Design a stop post for a heavy body that floats on air and must not drift too far.

- It stands on a 20 mm steel plate, which is the datum and may be drilled and tapped.
- The floating body has a 124 mm square window centred on the post. The window's edges lie 70.5 to 90 mm above the datum.
- A bought rubber ring, 60 mm outside, 40 mm inside and 30 mm high, must meet those edges squarely and stay on without glue.
- The post itself must never touch the window.
- The body weighs 1,750 kg and can arrive at 150 mm/s from any side. In the worst direction four posts alone take the 20 J, 5 J each. Expect the ring to give about 4 mm.
- It must be replaceable from above.
- Indoor use, 20 needed a year.

With 5 J and 4 mm of give, the peak force is 2 × 5 / 0.004 = 2.5 kN. It acts about 80 mm up, so the foot sees 200 N m. That moment, not the stress, shapes the post.

The lower part is 54 mm across. To tip it, the load must beat the clamp force on a 26 mm lever, which takes 7.7 kN; one M12 screw down the middle clamps with several times that. Bending stress at the foot is about 15 MPa, so plain S235 is enough, turned from bar and nickel-plated against rust.

At 62 mm the post steps in to 41 mm. The ring rests on this ledge and covers 62 to 92 mm, more than the whole window edge. Its 40 mm bore is stretched by 1 mm, which holds it. The wide part ends 8.5 mm below the window's edges, so they can't touch it however far the ring gives. The top edge is chamfered so that the ring slips on. The 13.5 mm bore lets the screw in from above.

CAD program (CadQuery, mm):

```python
"""Limiter post. The rubber sleeve is stretched over its top."""

import cadquery as cq

LIMITER = dict(d=40, h=92, sleeve=60, sleeve_h=30, x=290, free=32)
G14 = 13.157  # G1/4, ISO 228
CLEAR = {3: 3.4, 4: 4.5, 5: 5.5, 6: 6.6, 8: 9, 10: 11, 12: 13.5, G14: 14, 24: 25}


def turned(corners):
    """Revolves a half section of (radius, z) about z."""
    return cq.Workplane("XZ").polyline(corners).close().revolve(360, (0, 0), (0, 1))


h = LIMITER["h"]
r, ledge, bore = LIMITER["d"] / 2 + 0.5, h - LIMITER["sleeve_h"], CLEAR[12] / 2
post = turned(
    [
        (bore, 0),
        (r + 5.5, 0),
        (r + 6.5, 1),
        (r + 6.5, ledge),
        (r, ledge),
        (r, h - 1),
        (r - 1, h),
        (bore, h),
    ]
)

result = post
```
